Please design the plate that closes the top of a crawler's side frame, a welded box open to mud and rain.

Datum: y = 0 at the nose end of the walls, running back; z = 0 at their top edges, level with your top face. The walls stand 176 mm apart inside. A cross plate closes the box at y = 2,150.

The track's front wheel stands up through your plate. It is 342 mm in diameter and 104 wide, with 2 mm chamfers, and has a central rib 372 in diameter and 36 wide. Its axis lies at y = 95, z = -107. Under shock, with the track slackened, it moves 120 mm back and must still turn. It can wander 2 mm sideways.

The chain wraps the wheel's front and can wander 3 mm more on the rib. Its links are 122 mm wide over their shoe pads, which begin 227 mm from the axis. Its pins are 24 mm thick and 116 long, with their centres 220 mm from the axis. Its shoes are 400 mm wide and pass 239 mm from the axis.

The wheel puts up to 49 kN upright and about 9 kN sideways into the nose. A colleague stiffens your margins beside the wheel from below. We need 240 a year.

The plate has to tie two walls together, yet let a wheel through at one end. It is a flat piece of 12 mm S355, laser-cut to 176 × 2,105 mm. That is the whole width between the walls, so the second wall is set against it, and it is welded along both.

The wheel's opening is 124 mm wide and runs in from the plate's front end, at y = 45, to y = 390. That leaves 10 mm on each side of the tread and a 26 mm leg along each wall.

The depth comes from the wheel pushed right back, with its axis at y = 215. At the plate's underside, 95 mm above the axis, the tread reaches √(171² − 95²) = 142 mm further, to y = 357. The opening ends in a half circle, so its corners are the wheel's tight spot: just under 2 mm remains there with the wheel 2 mm off centre. The half circle also leaves no sharp corner where the legs join the full plate.

Both legs start at y = 45, behind the nose, because the chain comes back with the wheel. At the plate's top face the link pads then reach in to y = 215 − √(227² − 107²) = 15 mm. They need 61 + 2 + 3 = 66 mm from the middle and have 62. The pins need 63 mm, as far in as y = 215 − √(208² − 107²) = 37 mm, and the shoes would catch a leg end at the nose by 1 mm. From y = 45 the legs clear the pins by 45 − 37 = 8 mm. Stiffeners that start at the nose would meet the pins too, so their designer is asked to start them at y = 55. That leaves a 10 mm ledge under each leg for the stiffener's front weld. The shoes also graze the top front corners of the walls, which are rounded by only 3 mm. The walls' designer is asked for a 20 mm radius there, with which the shoes pass them by 239 − 20 − √(195² + 87²) = 5 mm.

CAD program (FreeCAD, mm):

```python
"""Top plate. The walls' nose end lies at y = -1255 and the plate's top face at z = 12; the brief counts both as 0."""

import FreeCAD as App
import Part
from FreeCAD import Vector

FRAME_W = 200
WALL = 12
INSIDE_W = FRAME_W - 2 * WALL
NOSE_Y = -1255
LEGS_Y = NOSE_Y + 45  # the legs beside the opening start here, clear of the chain when the idler is right back
TAIL_Y = 895
IDLER_GAP_W, IDLER_GAP_Y = 124, -865  # the top plate's opening is made long enough for the idler with adjuster and springs both home


def idler_opening(end):
    r = IDLER_GAP_W / 2
    arc = Part.Arc(Vector(r, end - r, 0), Vector(0, end, 0), Vector(-r, end - r, 0))
    sides = Part.makePolygon([
        Vector(-r, end - r, 0),
        Vector(-r, NOSE_Y, 0),
        Vector(r, NOSE_Y, 0),
        Vector(r, end - r, 0),
    ])
    return Part.Face(Part.Wire([arc.toShape()] + sides.Edges))


plate = Part.makeBox(INSIDE_W, TAIL_Y - LEGS_Y, WALL, Vector(-INSIDE_W / 2, LEGS_Y, 0))
plate = plate.cut(idler_opening(IDLER_GAP_Y).extrude(Vector(0, 0, WALL)))

result = plate
Part.show(result)
```
